- Closes the dry end of a measuring cylinder and passes the line's pull from an anchor eye into the barrel.
- Datum: the barrel's end face, outward positive.
- Barrel: M80 x 2 inside thread, with a shoulder at −19 mm open to 75 mm.
- Anchor eye: M26 x 1.5 stud under a flat shoulder. The first 6 mm are relief, then 28 mm of thread. A slotted pin, 6 x 40, crosses it 28 mm from the shoulder.
- Piston: must be stopped at −20 mm. The stud may not reach past that.
- An M5 breather, 4.5 mm long with an 8 mm hexagon, vents the space inside.
- Load: 100 kN in use, 150 kN at proof, 300 kN without breaking.
- Outdoor use, 600 a year.

The stud needs 34 mm of depth, but the barrel gives only 20 mm up to the piston's stop. The cap therefore grows a tapped stub 15 mm long, which ends the stud 1 mm short of the stop face.

The threads call for strength, so it is 42CrMo4 turned from bar, with both threads cut in one chucking to keep them in line. The stub is 31 mm across and flares to 36 mm. A good part of the pull crosses its root into the disc, so the root is rounded R4 instead of left sharp.

A pad 44 mm across and 1 mm high stops the piston. The pin's hole is drilled through cap and stud together; beyond the pin's ends it widens to 8 mm, so the pin is driven tight only near its seat. The barrel's thread shuts both ends. Two 5.2 mm holes take a face spanner, and the vent sits 31 mm off the axis, clear of the pad. Paint is masked from the threads.

The model, in FreeCAD:

```python
"""Blind cap."""

import FreeCAD as App
import Part
from FreeCAD import Vector

CAP_THREAD = (80, 2)  # seven turns engage, and take 40 MPa of shear at the rated pull
STUD_THREAD = (26, 1.5)
VENT_THREAD = (5, 0.8)
PIN_D = 6
BAND_D = 98
CAP_T = 19
FLARE_D, FLARE_L, STUB_D, STUB_L = 36, 7.5, 31, 15
FLARE_R = 4  # rounds the stub's root, which carries the pull into the disc
PAD_D, PAD_H = 44, 1  # stops the piston if the rod is pushed in
STUB_MOUTH = 0.8  # this chamfer clears the stud's corner
CAP_PIN_AT, PIN_LEAD_D = 13, 8  # below the blind cap's face; the pin's hole is wider beyond the pin
HOLE_R = 31
VENT_TAP = 8
SPANNER_D, SPANNER_DEPTH = 5.2, 7  # for a face spanner with 5 mm pins


def root(thread):
    """Diameter of the relief behind an outside thread, and of its chamfer."""
    return thread[0] - 1.4 * thread[1]


def circles(shape, diameter):
    """The shape's circular edges of this diameter."""
    return [
        e
        for e in shape.Edges
        if isinstance(e.Curve, Part.Circle) and abs(2 * e.Curve.Radius - diameter) < 0.01
    ]


def pin_hole(z):
    """Along x. It is drilled through an eye and its mate together, once the two are screwed home."""
    return Part.makeCylinder(PIN_D / 2, BAND_D, Vector(-BAND_D / 2, 0, z), Vector(1, 0, 0))


def cap_disc():
    """The cap's threaded disc, with its outer face at z = 0."""
    disc = Part.makeCylinder(CAP_THREAD[0] / 2, CAP_T, Vector(0, 0, -CAP_T))
    disc = disc.makeChamfer((CAP_THREAD[0] - root(CAP_THREAD)) / 2, circles(disc, CAP_THREAD[0]))
    for x in (HOLE_R, -HOLE_R):
        disc = disc.cut(Part.makeCylinder(SPANNER_D / 2, SPANNER_DEPTH, Vector(x, 0, -SPANNER_DEPTH)))
    return disc


flare = Part.makeCone(FLARE_D / 2, STUB_D / 2, FLARE_L)
stub = flare.fuse(Part.makeCylinder(STUB_D / 2, STUB_L - FLARE_L, Vector(0, 0, FLARE_L)))
cap = cap_disc().fuse(stub)
cap = cap.makeFillet(FLARE_R, circles(cap, FLARE_D))
pad = Part.makeCylinder(PAD_D / 2, PAD_H, Vector(0, 0, -CAP_T - PAD_H))
bore = Part.makeCylinder(STUD_THREAD[0] / 2, CAP_T + PAD_H + STUB_L + 2, Vector(0, 0, -CAP_T - PAD_H - 1))
cap = cap.fuse(pad).cut(bore)
mouth = [e for e in circles(cap, STUD_THREAD[0]) if e.CenterOfMass.z > 0]
cap = cap.makeChamfer(STUB_MOUTH, mouth)
cap = cap.cut(pin_hole(-CAP_PIN_AT))  # the barrel's thread shuts it at both ends

lead_start = PAD_D / 2
point_l = 0.3 * (PIN_LEAD_D - PIN_D)  # the drill's point
for side in (1, -1):
    out = Vector(side, 0, 0)
    point = Part.makeCone(
        PIN_D / 2, PIN_LEAD_D / 2, point_l, Vector(side * (lead_start - point_l), 0, -CAP_PIN_AT), out
    )
    pin_lead = Part.makeCylinder(PIN_LEAD_D / 2, CAP_T, Vector(side * lead_start, 0, -CAP_PIN_AT), out)
    cap = cap.cut(point.fuse(pin_lead))

# vent
vent = Part.makeCylinder((VENT_THREAD[0] - VENT_THREAD[1]) / 2, CAP_T, Vector(0, -HOLE_R, -CAP_T))
vent_tap = Part.makeCylinder(VENT_THREAD[0] / 2, VENT_TAP, Vector(0, -HOLE_R, -VENT_TAP))
result = cap.cut(vent).cut(vent_tap)
Part.show(result)
```
